- Needed: the larger half of a compound gear in a servo, 100,000 a year. Datum: its lower face, on its axis.
- It is driven by a ten-tooth hardened steel pinion, module 0.4, 20 degrees, shifted +0.45, at 9 mm centres, with teeth from z = -0.35 to 2.25. The ratio is 3.5:1.
- It drives a steel pinion fixed below it. That pinion's stub has ten teeth of module 0.5, shifted +0.45 and turned down to 5.4 mm. It enters from below, is left soft, and ends at z = 2.25 as the gear's thrust face, which runs against the 4.5 mm nose of a brass bush above.
- The output shaft, 6.4 mm across, passes 10.5 mm from the axis and must not be touched.
- At stall the torque is 0.88 N m. The gear runs in grease.

At a 7 mm pitch radius, 0.88 N m is 126 N on the teeth. On a 2.2 mm face that makes roughly 430 MPa at the root, too much for brass. The wheel is 16MnCr5, turned, broached and hobbed, then case-hardened only thinly, so that these small teeth keep a tough core.

It has 35 teeth, shifted -0.45 to suit the pinion at 9 mm, and thinned by 0.025 mm for backlash. The tips are turned to 14.4 mm. That leaves 10.5 - 7.2 - 3.2 = 0.1 mm to the output shaft.

The hole repeats the stub's tooth form, 0.015 mm tight a side. The soft stub gives way when pressed in, so the wheel can be hard all over. A 0.3 mm countersink on the lower face starts the stub. The wheel is 0.05 mm thinner than the stub is long, which keeps its face off the bush.

The model, in build123d:

```python
"""Third wheel."""

import math
from build123d import *

STAGE_3 = (0.4, 10, 35, 0.025)
STAGE_4 = (0.5, 10, 32, 0.02)
PRESSURE_ANGLE = 20
SHIFT = 0.45  # plus on the pinions, minus on the wheels
WHEEL_3_H = 2.2
STUB_3_D = 5.4
STUB_PRESS = 0.015  # a side; in each pair the stub or the hub is left soft, and yields
WHEEL_3_TIP_D = 14.4  # topped to pass the output's shoulder
LEAD_IN = 0.3


def countersink(d, z, size, up=True):
    """To be turned about z and cut away: a countersink in the mouth at z of a bore of diameter d."""
    depth = -2 * size if up else 2 * size
    with BuildSketch(Plane.XZ) as section:
        Polygon((d / 2 - size, z), (d / 2 + size, z), (d / 2 - size, z + depth), align=None)
    return section.sketch


def tip_d(module, teeth, shift):
    return module * (teeth + 2 + 2 * shift)


def root_d(module, teeth, shift):
    return module * (teeth - 2.5 + 2 * shift)


def tooth_outline(module, teeth, shift=0.0, backlash=0.0, tip=None, inset=0.0):
    """Involute teeth, the first on +x. tip: the diameter that they are turned down to; inset: taken off all round."""
    pressure = math.radians(PRESSURE_ANGLE)
    base = module * teeth / 2 * math.cos(pressure)
    root, top = root_d(module, teeth, shift) / 2 - inset, (tip or tip_d(module, teeth, shift)) / 2 - inset
    thickness = module * (math.pi / 2 + 2 * shift * math.tan(pressure)) - backlash - 2 * inset

    def point(radius, tooth, side):
        roll = math.acos(min(base / radius, 1))
        half = thickness / (module * teeth) + math.tan(pressure) - pressure - math.tan(roll) + roll
        angle = 2 * math.pi * tooth / teeth + side * half
        return radius * math.cos(angle), radius * math.sin(angle)

    radii = (root, (root + top) / 2, top)
    with BuildSketch() as outline:
        with BuildLine():
            for k in range(teeth):
                ThreePointArc(*[point(r, k, -1) for r in radii])
                ThreePointArc(point(top, k, -1), point(top, k, 0), point(top, k, 1))
                ThreePointArc(*[point(r, k, 1) for r in radii[::-1]])
                ThreePointArc(point(root, k, 1), point(root, k + 0.5, 0), point(root, k + 1, -1))
        make_face()
    return outline.sketch


def pinion_teeth(stage, tip=None, inset=0.0, shift=SHIFT):
    return tooth_outline(stage[0], stage[1], shift, tip=tip, inset=inset)


def stub_root_d(stage):
    return root_d(stage[0], stage[1], SHIFT)


def wheel_teeth(stage, tip=None):
    return tooth_outline(stage[0], stage[2], -SHIFT, stage[3], tip)


with BuildPart() as wheel:
    extrude(wheel_teeth(STAGE_3, WHEEL_3_TIP_D), amount=WHEEL_3_H)
    extrude(pinion_teeth(STAGE_4, STUB_3_D, STUB_PRESS), amount=WHEEL_3_H, mode=Mode.SUBTRACT)
    revolve(countersink(stub_root_d(STAGE_4), 0, LEAD_IN, up=False), axis=Axis.Z, mode=Mode.SUBTRACT)

result = wheel.part
```
